This is the right half of the cover round a robot's steel mast. It must come off sideways by itself, with the control box still in place. Heights are from the deck, x runs aft from the mast tube's centre, y from the centre plane, where the left half meets it.
- M4 threads for fixing: at y 119, x 0, heights 129 and 235; at y 82, x −3 and 25, height 451.
- Cap above, from height 468: x −51 to 72, y to 85.
- Control box: 130 mm wide and 102 high where it passes through the back, centred at height 382; from x 95 aft it is 204 wide.
- Stop buttons, 22.3 mm holes: on the side at x 46, height 180; on the front at y 50, height 425.
- Lamp: x 28, height 292, two M3 screws 40 mm apart and a 15 mm hole for the plug, 4 mm below their line.
- Loudspeaker, 40 mm: x 34, height 35.
- Knocks, 5 to 40 °C; 100 a year, no injection moulds.

A tall, thin shell in this number suits vacuum forming: ABS over one tool. The tool's surface, ends included, is about 2.7 times its footprint, so 3 mm sheet would thin to about 1.1 mm. The sheet is therefore 8 mm, blown into a bubble before the tool rises so that it stretches evenly, which leaves about 3 mm on average. The half leaves the tool sideways, as it leaves the mast, so front and back lean 3° toward the side face and the corners are rounded to 18 mm.

The fixings set the widths. The shell is 122 mm from the centre plane at the lower threads and 85 mm at the upper ones, where it meets the cap.

The back is notched for the control box with 2 mm of air. The notch runs out to the seam, so nothing hooks behind the box. The seam itself has a 0.5 mm gap.

Holes are drilled in a jig after forming, since the formed wall varies. The M4 screws get 5 mm holes. Between the lowest and highest screws, 322 mm apart, ABS grows about 0.5 mm more than steel over 25 °C, and that play takes it up. Seven 8 mm holes let the sound out.

The model, in build123d:

```python
"""Right shroud. Here z is the height above the floor, with the deck at 535, and x runs aft from the drive axle, with the mast tube's centre at -431."""

import math
from build123d import *

CLEAR = {3: 3.4, 4: 4.5, 5: 5.5, 6: 6.6, 8: 9, 10: 11}  # ISO 273 medium


def grid(xs, ys):
    return [(x, y) for x in xs for y in ys]


def pair(half, middle=0):
    return (middle - half, middle + half)


def ring(diameter, count, start=0):
    turns = [math.radians(start + 360 * k / count) for k in range(count)]
    return [(diameter / 2 * math.cos(t), diameter / 2 * math.sin(t)) for t in turns]


SEAM = 0.5
DECK_Z = 535
PANEL_HOLE = 22.3  # IEC 60947-5-1 panel hole
WALL_T = 8
LIGHT_HOLES = grid(pair(20), [0])
LIGHT_PLUG = (0, -4)
PLUG_WAY = 15
MAST_ROWS = [(DECK_Z, -492, -314, 122), (786, -489, -327, 122), (846, -488, -334, 127), (943, -485, -347, 85), (1003, -482, -359, 85)]
MAST_R, SHROUD_T = 18, 3
MAST_DRAFT = 3  # so that each half leaves its forming tool
MAST_TOP = MAST_ROWS[-1][0]
MAST_X = -431
HEAD_X = -420
MAST_HEAD_Z = 982
HEAD_EDGE_SCREWS = pair(14)
ARM_Z = (660, 766)
SIDE_LIGHT_AT = (-403, 827)
GRILLE_AT = (-397, 590)
SPEAKER_DROP = 20
SOUND_HOLE = 8
SOUND_HOLES = [(0, 0), *ring(23, 6)]
MAST_STOP_AT = (-385, 715)  # on the right side
FRONT_STOP_AT = (50, 960)  # y and z on the mast's front
BOX_X = -336
BOX_Z = 917
BOX = (204, 102, 25)
HUMP_W = 130
BOX_NOTCH = (HUMP_W + 4, BOX[1] + 4)  # open to the seam behind the box, so that each half of the shroud slides off by itself
HANGING = (Align.CENTER, Align.CENTER, Align.MAX)


def panel(xs, ys, radius=0, mode=Mode.ADD):
    """A rectangle between two x and two y."""
    size = (abs(xs[1] - xs[0]), abs(ys[1] - ys[0]))
    with Locations((sum(xs) / 2, sum(ys) / 2)):
        RectangleRounded(*size, radius, mode=mode) if radius else Rectangle(*size, mode=mode)


def place(origin, z=(0, 0, 1), x=None):
    """A place whose z points the given way; its x is +x, or +y where z runs along +x, and -y where z runs along -x."""
    return Plane(origin, x_dir=x or ((0, z[0], 0) if abs(z[0]) > 0.9 else (1, 0, 0)), z_dir=z).location


def pylon(rows, inset=0, mode=Mode.ADD, radius=MAST_R, draft=MAST_DRAFT):
    """Lofts rounded sections through rows of (z, front, back, half width); front and back lean away from the middle by draft."""
    sections = []
    for z, front, back, half in rows:
        x0, x1, y = front + inset, back - inset, half - inset
        lean = y * math.tan(math.radians(draft))
        with BuildSketch(Plane.XY.offset(z)) as section:
            Polygon((x0, 0), (x0 + lean, -y), (x1 - lean, -y), (x1, 0), (x1 - lean, y), (x0 + lean, y), align=None)
            fillet([v for v in section.vertices() if abs(v.Y) > 1], radius - inset)
        sections.append(section.sketch)
    loft(sections, ruled=True, mode=mode)


def on_mast_side(s, x, z, out=0):
    """A place on the mast's left (-1) or right (1) face."""
    low, high = next((a, b) for a, b in zip(MAST_ROWS, MAST_ROWS[1:]) if z <= b[0])
    slope = (high[3] - low[3]) / (high[0] - low[0])
    return place((x, s * (low[3] + slope * (z - low[0])), z), (0, s, -slope), (-s, 0, 0)) * Pos(0, 0, out)


def on_mast_front(y, z):
    """A place on the right half of the mast's front face."""
    low, high = next((a, b) for a, b in zip(MAST_ROWS, MAST_ROWS[1:]) if z <= b[0])
    slope, lean = (high[1] - low[1]) / (high[0] - low[0]), math.tan(math.radians(MAST_DRAFT))
    return place((low[1] + slope * (z - low[0]) + lean * y, y, z), (-1, lean, slope), (lean, 1, 0))


SIDE_STOP, FRONT_STOP = on_mast_side(1, *MAST_STOP_AT), on_mast_front(*FRONT_STOP_AT)
SHROUD_SCREWS = [*[(MAST_X, z + WALL_T / 2) for z in ARM_Z], *[(HEAD_X + x, MAST_HEAD_Z + WALL_T / 2) for x in HEAD_EDGE_SCREWS]]


def shroud_holes(s):
    """Diameter and place of each hole in a half of the mast's shroud."""
    light, speaker = on_mast_side(s, *SIDE_LIGHT_AT), on_mast_side(s, GRILLE_AT[0], GRILLE_AT[1] - SPEAKER_DROP)
    found = [(5, on_mast_side(s, *spot)) for spot in SHROUD_SCREWS] + [(SOUND_HOLE, speaker * Pos(*spot)) for spot in SOUND_HOLES]
    found += [(CLEAR[3], light * Pos(*spot)) for spot in LIGHT_HOLES] + [(PLUG_WAY, light * Pos(*LIGHT_PLUG))]
    return found + [(PANEL_HOLE, SIDE_STOP), (PANEL_HOLE, FRONT_STOP)] * (s > 0)


SHROUD_DRILL_DEPTH = 24
s = 1

with BuildPart() as part:
    pylon(MAST_ROWS)
    pylon(MAST_ROWS, SHROUD_T, Mode.SUBTRACT)
    split(bisect_by=Plane.XY.offset(MAST_TOP - SEAM), keep=Keep.BOTTOM)
    split(bisect_by=Plane((0, s * SEAM / 2, 0), z_dir=(0, s, 0)))
    with BuildSketch(Plane.YZ.offset(MAST_X)):
        panel(pair(BOX_NOTCH[0] / 2), pair(BOX_NOTCH[1] / 2, BOX_Z))
    extrude(amount=BOX_X - MAST_X, mode=Mode.SUBTRACT)
    for diameter, spot in shroud_holes(s):
        with Locations(spot * Pos(0, 0, 1)):
            Cylinder(diameter / 2, SHROUD_DRILL_DEPTH, align=HANGING, mode=Mode.SUBTRACT)

result = part.part
```
